The paint flow of a spray gun is set by a knob at the rear, which limits how far the needle can move back. Inside the knob, a small part has to support the needle's spring and steady the needle's tail.

Taking the floor of the knob's blind hole as datum: the hole is 5.7 mm in diameter and 2.5 mm deep, in aluminium, and opens into a 10 mm bore. The needle's tail is 3 mm thick and ends 3.2 mm from the floor when the gun is shut with the knob fully open. It must be able to reach the floor, which is its stop. The spring is 5.2 mm outside and 3.6 mm inside, and pushes toward the floor with 16 to 22 N. The knob turns against it whenever the painter adjusts.

Your part must stay in the knob when that is unscrewed. Yearly need: 20,000.

The needle has to pass through to the floor, so the part is a sleeve, and its length follows from the stroke. At 4.5 mm it still surrounds the last 1.3 mm of the tail when the needle is fully forward.

I mould it in acetal. The spring can then slip on plastic as the knob turns and does not scrape aluminium. Its 22 N on about 10.5 mm² is 2 MPa, which acetal carries easily.

The outside tapers from 5.75 mm at the floor to 5.85 mm at the free end. This is the mould's draft, and the first 2.5 mm also make the press fit in the 5.7 mm hole. A 0.4 mm chamfer starts it straight. The bore widens from 3.2 to 3.3 mm, so the needle runs free, and a small chamfer at the mouth guides the tail in.

CAD program (OpenSCAD, mm):

```openscad
// Spring pad.

$fn = 96;

EDGE = 0.4;
SEAL_GRIP = 0.1;
NEEDLE_WAY = 3.3;
SPINDLE_POCKET = 5.7;
PAD_L = 4.5;
TAIL_EDGE = 0.2;

// Point at distance d from a towards b.
function towards(a, b, d) = a + d * (b - a) / norm(b - a);

// Half the section of a round piece, through [diameter, z] or [diameter, z, chamfer].
module profile(corners) {
    n = len(corners);
    points = [for (c = corners) [c[0] / 2, c[1]]];
    polygon([
        for (i = [0 : n - 1])
            each len(corners[i]) == 3
                ? [
                    towards(points[i], points[(i + n - 1) % n], corners[i][2]),
                    towards(points[i], points[(i + 1) % n], corners[i][2])
                ]
                : [points[i]]
    ]);
}

module pad() {
    rotate_extrude()
        profile([
            [NEEDLE_WAY - 0.1, 0],
            [SPINDLE_POCKET + SEAL_GRIP / 2, 0, EDGE],
            [SPINDLE_POCKET + 1.5 * SEAL_GRIP, PAD_L],
            [NEEDLE_WAY, PAD_L, TAIL_EDGE]
        ]);
}

pad();
```
